A bare piezo stack, 3 x 3 x 5 mm with up to 35 V between bare electrodes on two sides, needs a guard inside a miniature stage. The datum is the stack's fixed end, where a 4.98 mm spigot, 0.5 mm long, rises from a 6 mm collar and can carry the guard. Solder beads on the electrodes reach 2.3 mm from the axis. From them two 0.64 mm leads run to the fixed end, no farther from the axis than the beads, and leave through notches in the spigot and collar. A 2.97 mm drive rod meets the stack's free end at 5 mm; it is pushed in blind from the far side and must find the stack's centre, then vibrate without touching. A carriage with a 6.5 mm bore slides over the guard, and its clamp comes within 6.05 mm of the datum. The guard bears no load, and 400 are needed a year.

A live electrode next to a moving metal bore calls for an insulator. PEEK turns cleanly to a 0.5 mm wall, and at this volume turning and boring from one end in a single chucking is enough.

The tube is 6 mm outside, 0.25 mm clear of the carriage bore. Its 5 mm bore fits the spigot with 0.02 mm of play for adhesive and clears the solder beads by 0.2 mm. The length of 5.7 mm leaves 0.35 mm to the clamp at its nearest.

The far end is closed by a 0.5 mm wall that begins 0.2 mm beyond the stack. Its 3.3 mm hole leads the rod onto the stack and leaves 0.165 mm all round, so the rod moves freely once it is glued.

The part in build123d (millimetres):

```python
"""Stack cover."""

from build123d import *

ANCHOR_BORE = 5
COVER_D, COVER_L = 6, 5.7
COVER_END, COVER_HOLE = 0.5, 3.3  # leads the rod onto the stack
ABOVE = (Align.CENTER, Align.CENTER, Align.MIN)

with BuildPart() as cover:
    Cylinder(COVER_D / 2, COVER_L, align=ABOVE)
    Cylinder(ANCHOR_BORE / 2, COVER_L - COVER_END, align=ABOVE, mode=Mode.SUBTRACT)
    Hole(COVER_HOLE / 2)

result = cover.part
```
